Design the cam that positions the thumb of a prosthetic hand, 26 a year. Datum: the crank's axis, x to the thumb side, z to the fingers, seen from the palm.

With the hand open, the 8 mm crank pin stands at z 7.5. It turns 143 degrees clockwise for a pinch and 130 the other way for a grasp. A sprung 8 mm roller slides along z = 5. It must stand still at x = 15.72 from 45 degrees clockwise to the end of the pinch. In the grasp it must be free to come in to x = 4.87.

The pin's end face has a key, 7 × 4.5 × 1.9 mm, lying along the crank arm, and an M2.5 thread. A connecting rod on the pin ends 0.1 mm below that face and needs retaining. The roller covers 2.5 to 5 mm above the face; a fixed plate starts at 5.1 mm. Roller load: 25 N, greased.

The roller's two places give the radii. In the pinch it is √(15.72² + 5²) = 16.5 mm from the axis, less its 4 mm radius: 12.5 mm. Aside it is 6.98 mm away, which leaves a base circle of 2.98 mm.

The 12.5 mm arc spans crank angles from 45 to 160 degrees, 17 past the end of the pinch. Within it the thumb stays put however far the fingers go. Noses of 2.5 mm radius and straight flanks lead down to the base circle.

The track is 2.5 mm thick. Under it a 9.2 mm hub, 2.5 mm high, rests on the crank pin and overlaps its edge, which keeps the connecting rod on. A keyway fixes the angle, but it also lets the cam go on half a turn wrong: when it is fitted, the base circle must lie over the crank's axis. The M2.5 screw is countersunk, because the plate above is only 0.1 mm away.

I mill hub, keyway and track in one set-up, so they agree, from stainless 420, and harden it for the roller.

The model, in CadQuery:

```python
"""Thumb cam. Its hub, under z = 0, is keyed and screwed to the crank pin, and keeps the conrod on.

The model stands on the crank's axis, x toward the crank pin and z toward the palm, with z = 0 on the track's underside.
The places in the constants are the hand's: from the middle of the wrist, x to the thumb side, y to the back, z to the fingers.
"""

import math
import cadquery as cq

THUMB_AT = (16, -31.5, 55.5)  # middle of the root, on the upright axis
THUMB_SWING = 70
THUMB_LEVER, LEVER_ANGLE = 9.5, 60  # from the thumb's axle to the pin by which the roller's slide turns it, and that pin's degrees from x in the pinch
PLANE_Y = -10.5
CRANK_AT = (-2, 20.5)
CRANK_THROW = 7.5
LEVER_T = 2
SINK = 5.8
ARM_WIDTH = 9.2
CRANK_KEY = (7, 4.5, 1.9)
CAM_Y, CAM_T, CAM_DWELL, CAM_NOSE, DWELL = -14.1, 2.5, 12.5, 2.5, (45, 160)  # the thumb stands still in the pinch between these angles of the crank
ROLLER_D = 8
ROLLER_RISE = 5
YOKE_PLAY = 0.03


def plus(*points):
    return tuple(map(sum, zip(*points)))


def turned(point, angle):
    c, s = math.cos(math.radians(angle)), math.sin(math.radians(angle))
    return (point[0] * c - point[1] * s, point[0] * s + point[1] * c)


def heading(a, b):
    return math.degrees(math.atan2(b[1] - a[1], b[0] - a[0]))


YOKE_FORK_X, YOKE_ASIDE_X = (THUMB_AT[0] + turned((THUMB_LEVER, 0), LEVER_ANGLE + swing)[0] for swing in (0, THUMB_SWING))
YOKE_TRAVEL = YOKE_FORK_X - YOKE_ASIDE_X
ROLLER_AT = plus(CRANK_AT, (math.sqrt((CAM_DWELL + ROLLER_D / 2) ** 2 - ROLLER_RISE ** 2), ROLLER_RISE))  # in the pinch; the yoke is the slide that carries the roller

CAM_BASE = math.dist(CRANK_AT, plus(ROLLER_AT, (-YOKE_TRAVEL, 0))) - ROLLER_D / 2
CAM_HUB = PLANE_Y - LEVER_T / 2 - 0.1 - CAM_Y


def cam_outline():
    """About the crank's axis, x toward the crank pin: the dwell, and two straight flanks down to the base circle."""
    first, last = (heading(CRANK_AT, ROLLER_AT) - 90 + crank for crank in DWELL)
    middle = (first + last) / 2
    spread = math.degrees(math.acos((CAM_BASE - CAM_NOSE) / (CAM_DWELL - CAM_NOSE)))

    def on_base(angle):
        return turned((CAM_BASE, 0), angle)

    def on_dwell(angle):
        return turned((CAM_DWELL, 0), angle)

    def on_nose(way, angle):
        return plus(turned((CAM_DWELL - CAM_NOSE, 0), way), turned((CAM_NOSE, 0), angle))

    return (
        cq.Workplane("XY")
        .moveTo(*on_base(first - spread))
        .lineTo(*on_nose(first, first - spread))
        .threePointArc(on_nose(first, first - spread / 2), on_dwell(first))
        .threePointArc(on_dwell(middle), on_dwell(last))
        .threePointArc(on_nose(last, last + spread / 2), on_nose(last, last + spread))
        .lineTo(*on_base(last + spread))
        .threePointArc(on_base(middle + 180), on_base(first - spread))
        .close()
    )


hub = cq.Workplane("XY").center(CRANK_THROW, 0).circle(ARM_WIDTH / 2).extrude(-CAM_HUB)

key_length, key_width, key_depth = CRANK_KEY
crank_key = (
    cq.Workplane("XY", origin=(CRANK_THROW, 0, -CAM_HUB))
    .slot2D(key_length + YOKE_PLAY, key_width + YOKE_PLAY)
    .extrude(key_depth + 0.2)
)

result = (
    cam_outline()
    .extrude(CAM_T)
    .union(hub)
    .cut(crank_key)
    .copyWorkplane(cq.Workplane("XY", origin=(CRANK_THROW, 0, CAM_T)))
    .cskHole(2.7, SINK, 90)
)
```
